- The arm that holds a vehicle door shut by reaching behind a lip on its frame.
- Datum: spindle axis, arm pointing at the lip.
- Lip: straight edge 45 mm from the axis, square to the arm; 30 mm of free space past it. The arm bears on its inner face.
- The seal pushes with up to 200 N. The door must come in by its last 2 mm; play and flex in the latch use up about 1.3 mm.
- Spindle: M10 with flats 7 mm apart, parallel to the arm. Nuts of 16 mm across flats clamp it from both sides.
- Turn: 90 degrees, anticlockwise to open, seen from outside the door.
- A fixed flat face, 48 mm wide, stands 23 mm from the axis on the side away from the lip. Nothing else limits the turn.
- Damp and dusty. Yearly need 50,000.

The arm has to lift the door in as it turns, so the blade carries a pressed V, 3.8 mm high. Less 1.3 mm of play and flex, that leaves 2.5 mm of pull. The crest is rounded to R20 and runs along the arm's middle, so the arm rests there when shut. From 58 mm out the tip curves down to lead in behind the lip.

It is S235, 5 mm thick and 30 mm wide, blanked, pressed, trimmed and zinc plated. With 200 N at 58 mm, bending beside the nut stays under 80 MPa. The reach of 68 mm goes 23 mm past the lip's edge.

Two lugs set the turn. Each has a straight edge 22.9 mm from the axis, one at the rear and one on the left, so they meet the fixed face 90 degrees apart.

The V fades out by 26 mm from the axis, which keeps the middle flat for the nuts.

The model, in FreeCAD:

```python
"""Tongue."""

import math

import FreeCAD as App
import Part
from FreeCAD import Vector

THREAD_D = 10  # M10 x 1.5, 6e before plating
THREAD_FLATS = 7  # key the tongue, which its two nuts clamp
PUNCH_PLAY = 0.2  # of a punched hole on the flats that drive it
UPRIGHT_Y = -23  # the fixed face, which stops the tongue's two lugs
TONGUE_T = 5
TONGUE_W = 30
TONGUE_REACH = 68
TONGUE_R = 8
LUG_EDGE = -UPRIGHT_Y - 0.1  # of each of its two stop lugs, from the axis
LUG_FROM = 4  # where that edge begins
LUG_BLEND = 10  # into the blade
VEE_H = 3.8
VEE_R = 20  # of its crest
VEE_FROM = (26, 38)  # the ramp that trims the V climbs by VEE_H between these, from 0.5 under the face
CREST_END = 58  # from here the tip curves away, to lead in behind the frame
DROOP_R = 18  # of that curve


def outline(corners):
    """A prism through the whole height from corners (x, y, radius)."""
    points = [Vector(x, y, -DROOP_R) for x, y, r in corners]
    body = Part.Face(Part.makePolygon(points + points[:1])).extrude(Vector(0, 0, 2 * DROOP_R))
    for x, y, r in corners:
        corner = Vector(x, y, 0)
        edge = min(body.Edges, key=lambda e: e.CenterOfMass.distanceToPoint(corner))
        body = body.makeFillet(r, [edge])
    return body


def double_d(d, flats):
    """A round prism with two flats that face x."""
    rod = Part.makeCylinder(d / 2, 2 * DROOP_R, Vector(0, 0, -DROOP_R))
    return rod.common(Part.makeBox(flats, 2 * d, 4 * DROOP_R, Vector(-flats / 2, -d, -2 * DROOP_R)))


def tongue_corners(reach=TONGUE_REACH):
    """The blade, and two lugs with flat edges: the left one meets the fixed face when open, the rear one when latched."""
    side, lug, r = TONGUE_W / 2, LUG_EDGE, TONGUE_R
    return [(side, reach, r), (-side, reach, r), (-side, lug + LUG_BLEND, r), (-lug, lug, r / 2), (-lug, LUG_FROM, r),
            (LUG_FROM, -lug, r), (lug, -lug, r / 2), (side, LUG_BLEND, r)]


def vee_section(skin):
    """The section at the end of the crest, down to the axis of the droop."""
    side, edge = TONGUE_W / 2, TONGUE_REACH / 2
    slant = 2 * math.atan((side - math.sqrt(side**2 + VEE_H**2 - 2 * VEE_R * VEE_H)) / (2 * VEE_R - VEE_H))  # of a flank from the edge to the round crest
    crest_x = VEE_R * math.sin(slant)
    crest_z = VEE_H - skin - VEE_R * (1 - math.cos(slant))
    lines = Part.makePolygon([
        Vector(x, CREST_END, z)
        for x, z in [
            (-crest_x, crest_z),
            (-side, -skin),
            (-edge, -skin),
            (-edge, -DROOP_R),
            (edge, -DROOP_R),
            (edge, -skin),
            (side, -skin),
            (crest_x, crest_z),
        ]
    ])
    crest = Part.Arc(
        Vector(crest_x, CREST_END, crest_z),
        Vector(0, CREST_END, VEE_H - skin),
        Vector(-crest_x, CREST_END, crest_z),
    ).toShape()
    return Part.Face(Part.Wire(lines.Edges + [crest]))


def tongue_form(skin):
    """All that lies under the tongue's working face (skin 0) or under its back (skin TONGUE_T), with the V that rides up on the door frame."""
    start, length = VEE_FROM[0], CREST_END - VEE_FROM[0]
    foot = -skin - 0.5
    ramp_points = [
        Vector(-TONGUE_REACH, start, -2 * DROOP_R),
        Vector(-TONGUE_REACH, CREST_END, -2 * DROOP_R),
        Vector(-TONGUE_REACH, CREST_END, foot + length * VEE_H / (VEE_FROM[1] - VEE_FROM[0])),
        Vector(-TONGUE_REACH, start, foot),
    ]
    ramp = Part.Face(Part.makePolygon(ramp_points + ramp_points[:1])).extrude(Vector(2 * TONGUE_REACH, 0, 0))
    vee = vee_section(skin).extrude(Vector(0, -length, 0)).common(ramp)
    flat = Part.makeBox(
        TONGUE_REACH, 2 * CREST_END, DROOP_R - skin, Vector(-TONGUE_REACH / 2, -CREST_END, -DROOP_R)
    )
    droop = vee_section(skin).revolve(Vector(0, CREST_END, -DROOP_R), Vector(-1, 0, 0), 90)
    return flat.fuse(vee).removeSplitter().fuse(droop).removeSplitter()


face, back = tongue_form(0), tongue_form(TONGUE_T)
blade = outline(tongue_corners()).cut(double_d(THREAD_D + PUNCH_PLAY, THREAD_FLATS + PUNCH_PLAY))
tongue = face.cut(back).common(blade).removeSplitter()

result = tongue
Part.show(result)
```
